Four of these posts join a wall clock's steel dial to its movement, and so carry the movement's weight.

Datum: the dial's back face, with distances measured backward.
- The dial is 1.2 mm thick, with a 5 mm hole countersunk at 90° to 6.6 mm on the front. The front is painted afterwards, and nothing may show.
- The movement's front plate lies from 20 to 24 mm behind the dial and has a 5 mm hole.
- A stock taper pin, 1.2 to 1.8 mm in diameter and 16 mm long, must hold the plate tight from behind. It comes out with pliers for cleaning.
- Load on each post: about 13 N sideways, from the movement's 24 N shared by four and 2 N·m of winding torque.
- Heated room.
- 1,200 a year.

The joint at the dial has to vanish under paint, so the front end is a rivet: a 4.98 mm shank fills the hole and is spread into the 6.6 mm countersink. That calls for a soft, tough brass, C260. The post is turned and cross-drilled, riveted in, and painted with the dial. The program draws it as riveted: the shank is turned straight and 1.5 mm long, and the 0.3 mm that stands proud of the dial fills the countersink.

Behind the dial a 14 mm flange, 1.5 mm thick, spreads the load over the thin sheet. A 9 mm body sets the 20 mm distance, and its shoulder seats the plate. Even if the rivet took all the bending, 13 N × 22 mm on a 4.98 mm shank is only about 24 MPa.

A 4.9 mm spigot passes through the plate and stands 3.5 mm out behind it. Its 1.65 mm cross hole runs 0.15 mm under the plate's rear face, so the taper pin bears on the plate and draws it against the shoulder as it is pushed in.

CAD program (OpenSCAD, mm):

```openscad
/* Dial foot. Riveted flush in the dial's countersink, and painted over with it.

z runs toward the front, and the dial's back face is at z = 71. */

$fn = 96;

RUN = 0.05;    // half the spigot's play in the plate
TIGHT = 0.02;  // play of the rivet's shank in the dial
EDGE = 0.2;    // broken edge
DIAL_T = 1.2;
PLATE_T = 4;
GAP = 47;
FRONT = GAP + PLATE_T;
FOOT_L = 20;
DIAL_Z = FRONT + FOOT_L;
FOOT_HOLE = 5;
FOOT_RIVET = 6.6;
CROSS_HOLE = 1.5;
DRAW = 0.15;
FOOT_PIN_Z = GAP - (CROSS_HOLE - DRAW) / 2;

start = GAP - 3.5;
shank = FOOT_HOLE - 2 * RUN;
shank_end = FRONT;
body = 9;
body_end = DIAL_Z - 1.5;
flange = 14;
flange_end = DIAL_Z;
seat = FOOT_HOLE - TIGHT;
end = DIAL_Z + DIAL_T;
head = (FOOT_RIVET - seat) / 2;

module foot() {
    rotate_extrude()
        polygon([
            [0, start],
            [shank / 2 - EDGE, start],
            [shank / 2, start + EDGE],
            [shank / 2, shank_end],
            [body / 2, shank_end],
            [body / 2, body_end],
            [flange / 2, body_end],
            [flange / 2, flange_end],
            [seat / 2, flange_end],
            [seat / 2, end - head],
            [FOOT_RIVET / 2, end],
            [0, end],
        ]);
}

module cross_hole() {
    translate([0, 0, FOOT_PIN_Z])
        rotate([90, 0, 0])
            cylinder(d = CROSS_HOLE + DRAW, h = 2 * shank, center = true);
}

difference() {
    foot();
    cross_hole();
}
```
